Two people carry a 52.5 kg battery block, one at each side. On each side, the lower ends of ten cast aluminium cooling fins, 3.6 mm thick, would cut into the hands. I want a rail under them to hold.

Count x from the block's middle, y back from its front, z up from the plane it stands on. The fins end at z = 22, at y = 27 to 175.5 with a pitch of 16.5 mm. Two bosses with M4 threads face down at the same height, at x = 324, y = 43.5 and 159.

The rail may fill x = 317.5 to 330 and y = 15 to 190. Leave 15 mm below it for fingers. One person lifts 260 N. The rail stays visible, in garages and carports at -10 to 50 °C. We use 80,000 a year.

A hand needs a smooth bar, and the fins can supply the strength. The rail therefore lies flat against their ends: lifting presses it up on the fins, and the screws only hold it in place. The gaps that it bridges are 16.5 - 3.6 = 12.9 mm wide, so 5 mm of thickness is plenty, and 17 mm stays free for fingers.

I saw it from 6063-T6 flat bar, 12 x 5 mm, whose long edges are already rounded to 1 mm. No forming tool is needed, only a drilling jig. A hand that grips off the middle can reach the sawn ends, and under 260 N their sharp edges would cut into it: these edges are rounded by 0.5 mm before the rail is anodised. Anodising protects the bare metal, and aluminium on an aluminium casting makes no corroding pair.

At 162 mm long, it runs about 5 mm past the outer fins at each end, so none of the ten ends is left for the hand to find. The two 4.5 mm holes, 115.5 mm apart, are countersunk to 9 mm from below. The screw heads then lie flush under the fingers.

CAD program (build123d, mm):

```python
"""Grip rail, drawn upside down: z = 0 lies against the fins' ends, and z points down from there.
The origin is the middle of that face, at x = 324, y = 101.25, z = 22 on the block."""

from build123d import *

CLEAR = {3: 3.4, 4: 4.5, 5: 5.5, 6: 6.6, 8: 9}  # ISO 273 clearance holes
SINK_D = 9  # ISO 10642 M4
FIN_PITCH = 16.5
GRIP_T = 5
GRIP_W = 12
GRIP_L = 162
GRIP_R = 1
GRIP_END_R = 0.5  # on the edges of the sawn ends, which a hand can reach
GRIP_SCREWS = 7 * FIN_PITCH
SIDES = (-1, 1)

with BuildPart() as part:
    with BuildSketch(Plane.XZ):
        RectangleRounded(GRIP_W, GRIP_T, GRIP_R, align=(Align.CENTER, Align.MIN))
    extrude(amount=GRIP_L / 2, both=True)
    ends = part.edges().group_by(Axis.Y)
    fillet(ends[0] + ends[-1], GRIP_END_R)
    with Locations(*[(0, s * GRIP_SCREWS / 2, GRIP_T) for s in SIDES]):
        CounterSinkHole(CLEAR[4] / 2, SINK_D / 2, counter_sink_angle=90)

result = part.part
```
